- Lower seat of a breaker's opening spring; it moves with the spring at every operation.
- Guide tube: 174 mm bore. The plate travels 123 mm and must not rub metal on metal.
- Spring: 166 mm outside, 120 inside, pressing down with 5.3 to 19 kN.
- Two steel bars, 46 mm apart inside the spring, pull the plate up by a 20 mm pin. Their eyes are 40 mm across.
- At the end of opening the underside meets a 48 mm buffer button, then a stop ring of 64 to 84 mm diameter.
- Mass slows the contacts, so it should be low.
- 300 a year.

Steel would weigh about 5.7 kg, 6061-T6 about 2 kg, and this piece has to start with the contacts. So it is aluminium, turned from bar, with only the lug milled.

The disc is 172 mm across and 20 thick. A groove in its rim takes a split PTFE ring that slides in the tube, so the disc itself stays clear. A 117 mm spigot, 12 high, centres the spring and thickens the plate where it bends most: at the lug, 19 kN gives about 22 MPa.

The lug is 64 mm round with two flats 45 mm apart, which leaves each bar 0.5 mm of play. Its pin bore lies 45 mm above the spring's seat, so the bars' eyes clear the spigot. The pin presses with 19 000/(20 × 45) = 21 MPa.

The underside is flat for buffer and stop ring. Hard anodising protects the seat from the spring's steel end.

CAD program (FreeCAD, mm):

```python
"""Opening plate."""

import FreeCAD as App
import Part
from FreeCAD import Vector

CLEVIS_SIZE = 45
LINK_PIN_D = 20
OPENING_SPRING_D = 166
OPENING_WIRE = 23
OPENING_TUBE_D = 180
TUBE_WALL = 3
TUBE_PLAY = 0.7
SPRING_PLATE_T = 20
SPRING_LUG = 45
SPRING_SPIGOT = 12
SPRING_LUG_D = 64
SPRING_LUG_TOP = SPRING_LUG + 25
SPRING_PLATE_PLAY, SLIDE_RING_T, SLIDE_RING_WIDTH = 2, 1.5, 10
SLIDE_RING_Z = -(SPRING_PLATE_T + SLIDE_RING_WIDTH) / 2


def slide_ring(tube):
    """Bore, diameter and width of the ring on a spring plate; its play allows for the spread of the tube's bore."""
    outside = tube - 2 * TUBE_WALL - TUBE_PLAY
    return outside - 2 * SLIDE_RING_T, outside, SLIDE_RING_WIDTH


tube = OPENING_TUBE_D
spring_bore = OPENING_SPRING_D - 2 * OPENING_WIRE

plate_d = tube - 2 * TUBE_WALL - SPRING_PLATE_PLAY
plate = Part.makeCylinder(plate_d / 2, SPRING_PLATE_T, Vector(0, 0, -SPRING_PLATE_T))
plate = plate.makeChamfer(1, [e for e in plate.Edges if isinstance(e.Curve, Part.Circle)])

inside, outside, width = slide_ring(tube)
groove_start = Vector(0, 0, SLIDE_RING_Z - 0.1)
groove = Part.makeCylinder(outside / 2, width + 0.2, groove_start).cut(
    Part.makeCylinder(inside / 2, width + 0.2, groove_start))
plate = plate.cut(groove)

spigot = Part.makeCylinder((spring_bore - 3) / 2, SPRING_SPIGOT)
lug = Part.makeCylinder(SPRING_LUG_D / 2, SPRING_LUG_TOP)
for y in (-CLEVIS_SIZE / 2 - 20, CLEVIS_SIZE / 2):
    notch = Part.makeBox(2 * SPRING_LUG_D, 20, SPRING_LUG_TOP - SPRING_SPIGOT,
                         Vector(-SPRING_LUG_D, y, SPRING_SPIGOT))
    lug = lug.cut(notch)
pin_bore = Part.makeCylinder(LINK_PIN_D / 2, 2 * CLEVIS_SIZE,
                             Vector(0, -CLEVIS_SIZE, SPRING_LUG), Vector(0, 1, 0))
lug = lug.cut(pin_bore)

result = plate.multiFuse([spigot, lug]).removeSplitter()
Part.show(result)
```
